On top of a mobile robot lies a load surface, 359 mm above the floor, that carries 1,000 N of equipment on M6 threads at 50 mm pitch. From the robot's centre (y to the rear), it rests on supports with M5 screws at (±135, ±150) and (±201, ±44), and holds the covers by fourteen M4 screws 22 mm inside their outer edge. The covers' opening has a radius of 269, is 487 wide at the middle, and is cut at the rear by lines 230 from the centre, turned 22°. Two batteries, 229 x 138 in plan, centred at y ±73.5, must lift out once a tower is removed. The tower's foot covers 344 x 250 about the centre, and 248 wide on to y 212; it is located at (125, −75) and (−135, 75), and can pull 165 N on a screw. Beneath (0, −250) lies a laser scanner, its top 352 mm above the floor. Yearly need: 200.

The threads decide the thickness: 6 mm of aluminium 6061 gives an M6 screw six full turns, ample for 165 N, with no loose nuts below. The plate is cut and drilled on a router, tapped and reamed in a jig, and powder-coated with the threads and the dowel seats masked.

An opening over both batteries would reach y −142 and show in front of the tower's foot, which ends at −125. So the hatch is 236 x 240 mm, from y −52 to 188. The rear battery lifts straight out, and the front one slides back and follows. The hatch leaves 3.5 mm at each side of a battery and lies wholly under the foot.

M6 threads fill the rest of the 50 mm grid, except where a support screw or the edge is too near. The place at (0, −250) stays blank too: there the plate lies only 1 mm above the laser scanner, and a screw that comes out further would press on it. All support and cover screws are countersunk, so equipment sits flat. Two 5.98 mm seats hold 6 mm dowels; their unlike positions let the tower fit one way only. The outline leaves 0.6 mm to the covers.

The model, in CadQuery:

```python
"""Deck."""

import math
import cadquery as cq

BASE_R = 279.5
HALF_WIDTH = 254
SIDE_DRAFT = 3  # the flattened sides lean in from the middle to front and rear, for the covers' forming tools
BLEND_R = 180  # between a side and the round front or rear
DECK_TOP, DECK_T, DECK_INSET = 359, 6, 11
DECK_Z = DECK_TOP - DECK_T
RIM_R = 15
SHOULDER_TURN = 22
SHOULDER_LEAN = 16
SHOULDER_OUT = 237
SIDE_SCREW_BACK = 77
FLANGE_BOLT_X = 135
GRID, GRID_THREAD, GRID_R = 50, 6, 251  # the deck's tapped holes
OVER_SCANNER = (0, -250)  # no thread here: the laser scanner lies 1 mm below the deck
HATCH, HATCH_Y, HATCH_CORNER = (236, 240), 68, 7  # the batteries come out through the deck, under the tower's foot
DOWELS_AT = ((125, -75), (-135, 75))
DOWEL_SEAT = 5.98
LUG_WAYS = ((80, 205, 415), (60, 130))
LUG_INSET = 22
SHOULDER_LUG_ALONG = (-3, 48)  # places of cover screws along the rear edges turned 22 degrees
SIDE_TOP_SCREW = 51
SIDE_CRANK = 30
CLEAR = {2.5: 2.9, 3: 3.4, 4: 4.5, 5: 5.5, 6: 6.6}  # ISO 273, medium
SUNK_HEAD = 2.24
SIDES = (1, -1)


def sin(degrees):
    return math.sin(math.radians(degrees))


def cos(degrees):
    return math.cos(math.radians(degrees))


def tan(degrees):
    return math.tan(math.radians(degrees))


def pos(x, y):
    return cq.Location((x, y, 0))


def turn(degrees):
    return cq.Location((0, 0, 0), (0, 0, 1), degrees)


def spot(place):
    """The x and y of a place."""
    return place.toTuple()[0][:2]


DECK_SCREWS = [(side * FLANGE_BOLT_X, y * GRID) for side in SIDES for y in (-3, 3)]  # clear of the tower's foot
BLEND_TURN = math.degrees(math.acos((HALF_WIDTH * cos(SIDE_DRAFT) - BLEND_R) / (BASE_R - BLEND_R)))
FRONT_TURN = 90 - SIDE_DRAFT - BLEND_TURN
FRONT_WAY, BLEND_WAY = BASE_R * math.radians(FRONT_TURN), BLEND_R * math.radians(BLEND_TURN)
SEAM_WAY = FRONT_WAY + BLEND_WAY + (BASE_R - BLEND_R) * sin(BLEND_TURN) + HALF_WIDTH * sin(SIDE_DRAFT)


def station(way, rear=False):
    """A place on the base's outline, so far round from the middle of the front or rear: +y points inward."""
    side, way = math.copysign(1, way), abs(way)
    first = math.degrees(min(way, FRONT_WAY) / BASE_R)
    second = math.degrees(min(max(way - FRONT_WAY, 0), BLEND_WAY) / BLEND_R)
    return (
        turn(180 * rear + side * first)
        * pos(0, BLEND_R - BASE_R)
        * turn(side * second)
        * pos(side * max(way - FRONT_WAY - BLEND_WAY, 0), -BLEND_R)
    )


SHOULDER_EDGE = SHOULDER_OUT - RIM_R * tan(45 - SHOULDER_LEAN / 2) + RIM_R  # where an upright wall would stand under the same rim


def deck_outline():
    """Round at the front, and tapering between the shoulders to the rear."""
    radius, shoulder = BASE_R - DECK_INSET, SHOULDER_EDGE - DECK_INSET
    wide = HALF_WIDTH - DECK_INSET / cos(SIDE_DRAFT)

    # where a shoulder meets the side and the round rear
    side_y = (shoulder - wide * cos(SHOULDER_TURN)) / (sin(SHOULDER_TURN) - cos(SHOULDER_TURN) * tan(SIDE_DRAFT))
    side_x = wide - side_y * tan(SIDE_DRAFT)
    rear_turn = SHOULDER_TURN + math.degrees(math.acos(shoulder / radius))
    rear_x, rear_y = radius * cos(rear_turn), radius * sin(rear_turn)

    # start, middle and end of the blend from the round front to a side
    right, left = (
        [spot(station(side * (FRONT_WAY + part * BLEND_WAY)) * pos(0, DECK_INSET)) for part in (0, 0.5, 1)]
        for side in SIDES
    )
    return (
        cq.Workplane("XY", origin=(0, 0, DECK_Z))
        .moveTo(side_x, side_y)
        .lineTo(wide, 0)
        .lineTo(*right[2])
        .threePointArc(right[1], right[0])
        .threePointArc((0, -radius), left[0])
        .threePointArc(left[1], left[2])
        .lineTo(-wide, 0)
        .lineTo(-side_x, side_y)
        .lineTo(-rear_x, rear_y)
        .threePointArc((0, radius), (rear_x, rear_y))
        .close()
    )


SIDE_BRACKETS = [station(side * (SEAM_WAY - SIDE_SCREW_BACK), rear) for rear in (False, True) for side in SIDES]
SIDE_DECK_SCREWS = [spot(bracket * pos(side * SIDE_CRANK, SIDE_TOP_SCREW)) for bracket, side in zip(SIDE_BRACKETS, 2 * SIDES)]
TOP_SCREWS = DECK_SCREWS + SIDE_DECK_SCREWS
LUGS = [station(side * way, rear) * pos(0, LUG_INSET) for rear, ways in enumerate(LUG_WAYS) for way in ways for side in SIDES]
SHOULDER_LUGS = [
    turn(side * (90 + SHOULDER_TURN)) * pos(side * along, LUG_INSET - SHOULDER_EDGE)
    for along in SHOULDER_LUG_ALONG
    for side in SIDES
]
LUG_SCREWS = [spot(lug) for lug in LUGS + SHOULDER_LUGS]


def grid_holes():
    spots = [(i * GRID, k * GRID) for k in range(-5, 6) for i in range(-5, 6)]
    return [
        (x, y)
        for x, y in spots
        if (x, y) != OVER_SCANNER
        and math.hypot(x, y) < GRID_R
        and abs(x) * cos(SHOULDER_TURN) + y * sin(SHOULDER_TURN) < SHOULDER_OUT - 20
        and (abs(x) > HATCH[0] / 2 or abs(y - HATCH_Y) > HATCH[1] / 2)
        and all(math.dist((x, y), screw) > 12 for screw in TOP_SCREWS)
    ]


hatch = (
    cq.Workplane("XY", origin=(0, HATCH_Y, DECK_Z))
    .rect(*HATCH)
    .extrude(DECK_T)
    .edges("|Z")
    .fillet(HATCH_CORNER)
)

deck = deck_outline().extrude(DECK_T).edges("|Z").edges(">Y").fillet(25)
deck = (
    deck.cut(hatch)
    .faces(">Z")
    .workplane(origin=(0, 0, DECK_TOP))
    .pushPoints(grid_holes())
    .hole(GRID_THREAD)
    .pushPoints(DOWELS_AT)
    .hole(DOWEL_SEAT)
    .pushPoints(TOP_SCREWS)
    .cskHole(CLEAR[5], SUNK_HEAD * 5, 90)
    .pushPoints(LUG_SCREWS)
    .cskHole(CLEAR[4], SUNK_HEAD * 4, 90)
)

result = deck
```
